The left door of a freezer stands on a fixed upright shaft. This part holds that shaft's foot in front of the cabinet.

Datum: the shaft's axis; heights from the room's floor.

- Its upper face, at 138.5 mm, carries the shaft's shoulder. Door screws sweep past at 139.2 mm.
- The shaft is 12 mm thick. Its lowest 4.5 mm has two flats, 9.5 mm apart and parallel to the cabinet's front. It must not turn. A screw and an 18 mm washer clamp it from below.
- The steel plate it is welded to has its face 47 mm behind the axis, from 78 mm inboard to 17 mm outboard, 113 to 166 mm high.
- A 10 mm square door stop stands on it, 34 mm inboard and 7 mm forward.
- An optional foot pedal is held by an M5 screw from the front, 21 mm inboard at 121 mm height.
- Castors swivel underneath: stay above 112 mm.
- Loads: door of 18 kg; 65 N·m about the axis when the door hits its stop.
- Mopped floors. 1,500 a year.

Shaft, stop and pedal need a shelf and a front face, so the bracket is an angle bent from one 5 mm blank of S235. The arm is 70 mm deep and 73 mm wide, enough to carry both shaft and stop.

The weld at the back is the loaded section. The door's 177 N at 47 mm gives 8.3 N·m, or 27 MPa. A door thrown against its stop twists the arm in its own plane, where it is 73 mm deep: 65,000 / 4440 = 15 MPa.

The shaft sits in a hole 12.2 mm across, with flats 9.75 mm apart, so it cannot turn. The arm is 0.5 mm thicker than the shaft's flats are long, so the washer clamps the arm against the shoulder and not the shaft's end.

The front face hangs down to 113 mm, clear of the castors, and is tapped M5 for the pedal. Two 20 mm wide windows pass through the bend. After welding, the bracket is zinc-plated against mop water.

The part in build123d (millimetres):

```python
"""Left bracket. Origin: the floor, under the middle of the doors' front; y runs rearward, z up. The shaft's axis is at x = -688, y = 28."""

from build123d import *

FACE = 80
PIN_X = 688
PIN_Y = 28
PIN_D = 12
FLATS = 9.5
BRACKET_T = 5
BRACKET_LOW = 113
BRACKET_TOP = 138.5
ARM_IN = 632
BRACKET_OUT = 705
PEDAL_SCREW = (667, 5, 121)
SUB = Mode.SUBTRACT
ALONG = {"X": (0, 90, 0), "Y": (-90, 0, 0), "Z": (0, 0, 0)}


def holes(d, places, axis="Z", length=20):
    with Locations(*places):
        Cylinder(d / 2, length, rotation=ALONG[axis], mode=SUB)


def prism(sketch, plane, span, mode=Mode.ADD):
    start, end = sorted(v * sum(plane.z_dir) for v in span)
    extrude(plane.offset(start) * sketch, end - start, dir=plane.z_dir, mode=mode)


def fold(plane, points, t, span, r=None):
    """Sheet t thick, to the left of the points, bent at each of them to the inside radius r."""
    face = [Vector(p) for p in points]
    left = [(b - a).normalized().rotate(Axis.Z, 90) for a, b in zip(face, face[1:])]
    back = [p + (m + n) * t / (1 + m.dot(n)) for p, m, n in zip(face, left[:1] + left, left + left[-1:])]
    with BuildSketch(mode=Mode.PRIVATE) as section:
        Polygon(*face, *back[::-1], align=None)
        for p, q, m, n in zip(face[1:], back[1:], left, left[1:]):
            outer, inner = (p, q) if m.cross(n).Z > 0 else (q, p)
            fillet(section.vertices().sort_by_distance(outer)[0], (r or t) + t)
            fillet(section.vertices().sort_by_distance(inner)[0], r or t)
    prism(section.sketch, plane, span)


def make_right_bracket():
    t, front = BRACKET_T, PEDAL_SCREW[1]
    with BuildPart() as part:
        fold(Plane.YZ, [(FACE - t, BRACKET_TOP), (front, BRACKET_TOP), (front, BRACKET_LOW)], t, (ARM_IN, BRACKET_OUT))
        with BuildSketch(Plane.XZ):  # two windows through the front bend
            with Locations((PIN_X, BRACKET_TOP), (PIN_X - 40, BRACKET_TOP)):
                RectangleRounded(20, 26, 2.5)
        extrude(amount=-front - 2 * t - 0.5, mode=SUB)
        with BuildSketch(Plane((PIN_X, PIN_Y, BRACKET_TOP))):  # takes the shaft's flats
            Circle(PIN_D / 2 + 0.1)
            Rectangle(PIN_D + 1, FLATS + 0.25, mode=Mode.INTERSECT)
        extrude(amount=-t, mode=SUB)
        holes(5, [PEDAL_SCREW], "Y")  # M5, for the optional opening pedal
    return part.part


result = mirror(make_right_bracket(), Plane.YZ)
```
